Each of two air cylinders in a valve drive pulls a cross pin upwards with up to 690 N, and this part links the 12 mm piston rod to that pin. From the point where the rod's axis meets the level of the pin's, the rod ends 5.5 mm up with an M6 thread, and the 10 mm pin comes in sideways to 14 mm from the axis; tracks guide the pin, so the cylinder must not. A 6 mm lock pin, square to both, reaches to 8 mm from the axis and must be pushed back as the part arrives, then bar its return; one cylinder locks at the bottom of its stroke and the other at the top. Room is 11 mm towards the lock, 13 mm away from it towards a switch that needs a 5 mm magnet, 35 mm towards the cross pin, 14 mm opposite and 10 mm up and down; 117 °C, 600 a year.

One part has to serve two cylinders that lock at opposite ends. I make it a block of 18 x 42 x 18 mm with the same 12.2 mm seat, 3.5 mm deep, above and below. Turned over, it takes the rod in one seat and the screw's head in the other.

The lock's side stands 10 mm from the axis, so the lock pin overlaps it by 2 mm. One edge has a ramp 2.5 mm deep, at 30° to the travel, which pushes the pin back on arrival. The opposite edge is square and bars the return.

The eye is a slot, 10.08 mm high and 10.68 mm wide. It lifts the cross pin with little play but lets it float sideways, so only the tracks guide it.

Both pins rub on this part, so it is milled from 17-4PH. That bar is bought already aged, and no heat treatment can distort the eye afterwards.

A 1 mm deep pocket locates the magnet.

CAD program (build123d, mm):

```python
"""Rod end."""

from collections import namedtuple
from math import radians, tan
from build123d import *

THRUST_T = 18
PIN_D = 10
PIN_OUT = 21
COLUMN_L = 70
LEAD_ANGLE = 30
END_X, END_Y, END_SEAT, RAMP_H, RAMP_ANGLE = (-8, 10), (0.5 - COLUMN_L / 2, 7.5), (12.2, 3.5), 2.5, 30
EYE_H, EYE_FLOAT, EYE_DEPTH = PIN_D + 0.08, 0.6, PIN_OUT + 0.5  # the thrust pin floats across the rod end, so only the tracks guide it
MAGNET_D = 5
MAGNET_SEAT = 1
MAGNET_Y = 3.5
PITCH = {3: 0.5, 4: 0.7, 5: 0.8, 6: 1, 8: 1.25, 12: 1}
CLEAR = {3: 3.4, 4: 4.5, 5: 5.5, 6: 6.6, 8: 9}
SIDES = (-1, 1)
X = Vector(1, 0, 0)
Z = Vector(0, 0, 1)
STANDING = (Align.CENTER, Align.CENTER, Align.MIN)
Holes = namedtuple("Holes", "kind spots way d depth through seat lead_in", defaults=(False, None, 0))


def both(*sizes):
    return [side * size for size in sizes for side in SIDES]


def pilot(holes):
    """Diameter and depth of the drilled hole under a thread or a reamed seat."""
    if holes.kind == "tap":
        return round(holes.d - PITCH[holes.d], 1), holes.depth + 1.6 * PITCH[holes.d]
    return (round(holes.d) - 0.2, holes.depth + 0.6) if holes.kind == "ream" else (holes.d, holes.depth)


END_HOLES = [
    Holes("drill", [(0, 0, THRUST_T / 2)], -Z, CLEAR[6], THRUST_T, True, END_SEAT),
    Holes("flat", [(0, 0, -THRUST_T / 2)], Z, *END_SEAT),
    Holes("flat", [(END_X[0], MAGNET_Y, 0)], X, MAGNET_D + 0.1, MAGNET_SEAT)]


def flared(d, lead_in):
    return d / 2 + lead_in * tan(radians(LEAD_ANGLE))


def sink(table):
    """Cuts a table of holes into the part being built."""
    for holes in table:
        with Locations(*[Plane(spot, z_dir=holes.way) for spot in holes.spots]):
            for d, depth in sorted({(holes.d, holes.depth), None if holes.through else pilot(holes), holes.seat} - {None}):
                Cylinder(d / 2, depth, align=STANDING, mode=Mode.SUBTRACT)
            if holes.lead_in:
                Cone(flared(holes.d, holes.lead_in), holes.d / 2, holes.lead_in, align=STANDING, mode=Mode.SUBTRACT)


def span(us, vs, mode=Mode.ADD):
    """Adds the rectangle between two pairs of coordinates to the sketch being built."""
    with Locations((sum(us) / 2, sum(vs) / 2)):
        Rectangle(abs(us[1] - us[0]), abs(vs[1] - vs[0]), mode=mode)


with BuildPart() as part:
    with BuildSketch(Plane.XZ.offset(-END_Y[1])):
        span(END_X, both(THRUST_T / 2))
        with Locations((END_X[1], THRUST_T / 2)):  # the ramp pushes the lock pin back
            Polygon((0, 0), (-RAMP_H, 0), (0, -RAMP_H / tan(radians(RAMP_ANGLE))), align=None, mode=Mode.SUBTRACT)
    extrude(amount=END_Y[1] - END_Y[0])
    with BuildSketch(Plane.XZ.offset(-END_Y[0])):
        SlotCenterToCenter(EYE_FLOAT, EYE_H)
    extrude(amount=-EYE_DEPTH, mode=Mode.SUBTRACT)
    sink(END_HOLES)

result = part.part
```
